A coil winder's spindle runs in two ball bearings, and one of these covers closes each end of their bore. Both ends should take the same piece, so 4,000 are needed a year. Distances are from the machined boss face.
- Boss: 57.5 mm across, bore 35 mm.
- Bearing outer ring: 3 mm down the bore at one end. At the other it is 5 mm down, with a wave washer 2 mm thick, 29 mm inside and 34.5 mm outside, on top.
- The cover holds the outer ring against 100 N of spring force and must not touch the turning inner ring, 21.4 mm across.
- The 15 mm spindle passes through.
- At one end gears turn in front of the cover, the nearest 6 mm above the boss face.

The cover is round and needs a true spigot, so it is turned from free-cutting steel; the load is only 100 N. The spigot is 34.96 mm across and 3 mm long. It centres the cover in the 35 mm bore and reaches the bearing at one end and the washer at the other, so one piece fits both.

A 29 mm recess leaves only a narrow ring to press on the outer race, well clear of the inner one. The 16 mm hole passes the spindle with 0.5 mm all round.

The flange is 4 mm thick, which leaves 2 mm below the nearest gear. Three M4 screws on a 46 mm circle are countersunk, so nothing stands above the flange. The 57 mm flange stays just inside the boss.

The part in CadQuery (millimetres):

```python
"""Bearing cap."""

import cadquery as cq

RUN = 0.04
CHAMFER = 0.5
BOSS_Y = 71
BEARING_D = 35
BEARING_W = 11
BEARING_Y = 57
CAP_D, CAP_T, CAP_HOLE, CAP_RECESS, CAP_PCD = 57, 4, 16, 29, 46
CAP_SPIGOT = BOSS_Y - BEARING_Y - BEARING_W
CAP_SCREW_HOLE, CAP_SCREW_SINK = 4.5, 9

result = (
    cq.Workplane("XY")
    .circle(CAP_D / 2)
    .extrude(CAP_T)
    .faces("<Z")
    .workplane()
    .circle((BEARING_D - RUN) / 2)
    .extrude(CAP_SPIGOT)
    .faces("<Z or >Z")
    .edges()
    .chamfer(CHAMFER)
    .faces("<Z")
    .workplane()
    .hole(CAP_RECESS, CAP_SPIGOT)
    .faces(">Z")
    .workplane()
    .hole(CAP_HOLE)
    .faces(">Z")
    .workplane()
    .polarArray(CAP_PCD / 2, 0, 360, 3)
    .cskHole(CAP_SCREW_HOLE, CAP_SCREW_SINK, 90)
)
```
